Two upright webs carry a robot arm on a mobile base, and this part keeps them square to each other and to the floor plate they stand on. The webs' inner faces are 400 mm apart, and a ledge plate lies 417 mm above the floor plate. Lengthwise there is 96 mm free between two electrical units. When the arm swings, it pushes the webs sideways with about 2 kN at their top. Power and signal cables must pass through, 220 to 245 mm above the floor plate and up to 80 mm from the middle. The bay is dry but dusty; 100 are needed a year.

The part has to resist racking and still let cables through, so I make it a plate with a window. It is laser-cut from 20 mm S355, 400 x 417 mm, and welded to both webs and the floor plate, then painted with the frame.

The window is 280 mm square and starts 70 mm above the floor, so the cables pass well inside it. Its corners have a 40 mm radius, because a racked frame is stressed most there. That leaves legs 60 mm wide. If each takes half of the 2 kN over the 280 mm opening, it bends with 1000 × 140 = 140 N m. On 20 × 60²/6 = 12 000 mm³ that is 12 MPa. Stiffness and weld size set the plate here, not strength.

CAD program (CadQuery, mm):

```python
"""Bulkhead. Drawn lying flat: x runs across from the middle between the webs, y up from the floor plate, z through the thickness."""

import cadquery as cq

CLEARANCE = 80
PLATE = 20
LEDGE_Z = 525
FLOOR_Z = CLEARANCE + PLATE
LEDGE = 8
WEB_X = 200


def oblong(x0, x1, y0, y1):
    """A plate of thickness PLATE from (x0, y0) to (x1, y1)."""
    return cq.Workplane("XY").moveTo(x0, y0).lineTo(x1, y0).lineTo(x1, y1).lineTo(x0, y1).close().extrude(PLATE)


plate = oblong(-WEB_X, WEB_X, 0, LEDGE_Z - LEDGE - FLOOR_Z)
window = oblong(-140, 140, 70, 350).edges("|Z").fillet(40)

result = plate.cut(window)
```
